A drawer bolt is pushed up by a button and must stay up until a key releases it. Two of these springs, one on each face of the bolt, do the holding. Heights in mm are from the lock plate's lower tip, with the bolt down.
- Bolt: 3.42 thick, flat and at least 9 wide from 54 upward; it rises 10. Nothing on it may reach above 72.
- Fixed catch: a slot 6.4 across the pair and 9.5 wide, from 37.3 to 38.5. With the bolt down, the springs rub in it and stop rattle. The catch's top runs out to walls 7 in front of the bolt's middle and 6.8 behind it.
- With the bolt up, the tips must clear the catch by at least 0.5, spread and stand on it.
- A thumb may then push down with 100 N, shared by the pair.
- The key squeezes the pair to 5.5 overall.
- The upward push may need 15 N at most.
- 300 a year.

It has to bend far and come back, so it is hard spring strip, 8 wide and 0.46 thick, laser cut and then formed.

The upper end lies flat on the bolt up to 71, under two 2 mm rivets at 61 and 68. At 51 it bends outward on a 10 mm radius, gentle enough for hard strip. The tip is at 29.3, so it rises to 39.3 and clears the catch by 0.8.

I form it to 10 degrees. The slot holds it at about 4.3 degrees, the shape drawn here, and the difference gives the rubbing force and the spread. I estimate a push of about 6 N for the pair.

Under the thumb each leaf takes 50 N, 3.8 mm off its root: 190 N mm over 0.28 mm³ is about 680 MPa. The tip doesn't stay there by itself: a strip fixed at the rivets, with 30 mm free, buckles outward at about 37 N. The walls beside the catch stop it within 1 mm, so the lever stays under 4.8 mm and the stress under about 850 MPa. The key's squeeze is harder on it, at an estimated 1,000 MPa, so that needs a life test.

The part in CadQuery (millimetres):

```python
"""Spring leaf. Drawn as the catch holds it. With the bolt up, its tip springs out and stands on the catch."""

from math import atan, cos, degrees, radians, sin, tan
import cadquery as cq

SHEET = 1.21
RIVET_HOLE = 2.1
THROW = 10
BOLT_THICK = 3.42
CATCH_Z, CATCH, OVERTRAVEL = 38.5, 6.4, 0.8  # the leaves' tips rise this far past the catch
LEAF = 8
LEAF_THICK = 0.46
LEAF_BEND = 10
LEAF_ROOT, LEAF_KNEE, LEAF_RIVETS = 71, 51, (61, 68)
LEAF_TIP = CATCH_Z + OVERTRAVEL - THROW
LEAF_GRIP = BOLT_THICK + 2 * LEAF_THICK
SPLAY = degrees(atan((CATCH - LEAF_GRIP) / 2 / (LEAF_KNEE - CATCH_Z + SHEET)))  # as the catch holds it

tip_z = LEAF_THICK / 2 + (LEAF_KNEE - LEAF_TIP) * tan(radians(SPLAY))
tip_dy = LEAF_THICK / 2 * sin(radians(SPLAY))
tip_dz = LEAF_THICK / 2 * cos(radians(SPLAY))

# the bend's centre, and where its inside and outside arcs meet the splayed length
bend_y = LEAF_KNEE + (LEAF_BEND + LEAF_THICK / 2) * tan(radians(SPLAY / 2))
bend_z = LEAF_THICK + LEAF_BEND
inside, outside = [
    (bend_y - r * sin(radians(SPLAY)), bend_z - r * cos(radians(SPLAY)))
    for r in (LEAF_BEND, LEAF_BEND + LEAF_THICK)
]

result = (
    cq.Workplane("YZ", origin=(-LEAF / 2, 0, 0))
    .moveTo(LEAF_ROOT, 0)
    .lineTo(LEAF_ROOT, LEAF_THICK)
    .lineTo(bend_y, LEAF_THICK)
    .tangentArcPoint(inside, relative=False)
    .lineTo(LEAF_TIP + tip_dy, tip_z + tip_dz)
    .lineTo(LEAF_TIP - tip_dy, tip_z - tip_dz)
    .lineTo(*outside)
    .tangentArcPoint((bend_y, 0), relative=False)
    .close()
    .extrude(LEAF)
    # rivet holes
    .copyWorkplane(cq.Workplane("XY", origin=(0, 0, LEAF_THICK)))
    .pushPoints([(0, y) for y in LEAF_RIVETS])
    .hole(RIVET_HOLE)
)
```
